- One face of the winglet on a small aircraft. Each winglet has two faces, bonded over a foam core and a spar.
- Datum: the nose of the root section; y up the winglet, distances aft.
- Height 345 mm. Chord 231 mm at the root and 105 mm at the top, where the nose lies 280 mm further aft. Straight between the two.
- The section is symmetrical, about 16 mm thick at the root.
- The foot's spigot fills the lowest 30 mm, and a cap's spigot the top 6 mm. Both are made 0.9 mm under the outside, of which 0.1 mm is adhesive.
- Left and right winglets mirror each other.
- Air load about 0.5 kPa; sun, and knocks in the car.
- 600 a year of this hand, two on each aircraft.

The symmetrical section saves tooling. The skin that forms the inner face of the left winglet is also the outer face of the right one, so two forms make all four skins of an aircraft, and each does 600 a year.

Each face is a shallow shell, under 8 mm deep, with no undercut. That suits thermoforming in PC-ABS with a routed edge.

The wall is 0.8 mm, which with 0.1 mm of adhesive fills the 0.9 mm the spigots leave. Foam and spar carry the shape, so the skin needs no ribs or flanges of its own. It meets its partner at the nose and along the trailing edge, on the winglet's middle plane, and runs the full 345 mm in one piece.

CAD program (build123d, mm):

```python
"""Winglet skin A. x forward, y up the winglet, z out from its middle plane; the nose of the root section is at x = -728."""

from build123d import *

FOIL_X = (0, 0, 0.10, 0.36, 0.62, 0.82, 1)  # how far aft the section's Bezier poles lie, in chords
POLE_AFT = (1.1, 1.1, 0.5, 0, 0, 0, 0)  # how far each pole moves aft for 1 mm of wall
SWELL_UP, SWELL_AFT = (0, 1, 1, 1, 1, 0.7, 0), (-1, -1, 0, 0, 1, 3, 5)
WINGLET_HIGH = 345
WINGLET_SKIN = 0.8
WINGLET_NOSE, WINGLET_CHORD = (-728, -1008), (231, 105)  # at the root and at the top
WINGLET_Z = (0, 0.019, 0.040, 0.044, 0.028, 0.013, 0)


def poles(nose, length, heights, edge, inset, swell=0):
    """One side of a section, inset from the outside; edge is half the trailing edge."""
    return [(nose - length * a - inset * aft - swell * back, length * b + edge * a - inset * (k > 0) + swell * up) for k, (a, b, aft, up, back) in enumerate(zip(FOIL_X, heights, POLE_AFT, SWELL_UP, SWELL_AFT))]


def skin_section(outer, inner):
    return Wire([Edge.make_bezier(*outer), Edge.make_line(outer[-1], inner[-1]), Edge.make_bezier(*inner[::-1]), Edge.make_line(inner[0], outer[0])])


def winglet_poles(y, side, inset):
    nose, length = (a + (b - a) * y / WINGLET_HIGH for a, b in (WINGLET_NOSE, WINGLET_CHORD))
    return [(x, y, side * z) for x, z in poles(nose, length, WINGLET_Z, WINGLET_SKIN, inset)]


side = 1

with BuildPart() as part:
    add(Solid.make_loft([skin_section(winglet_poles(y, side, 0), winglet_poles(y, side, WINGLET_SKIN)) for y in (0, WINGLET_HIGH)], ruled=True))

result = part.part
```
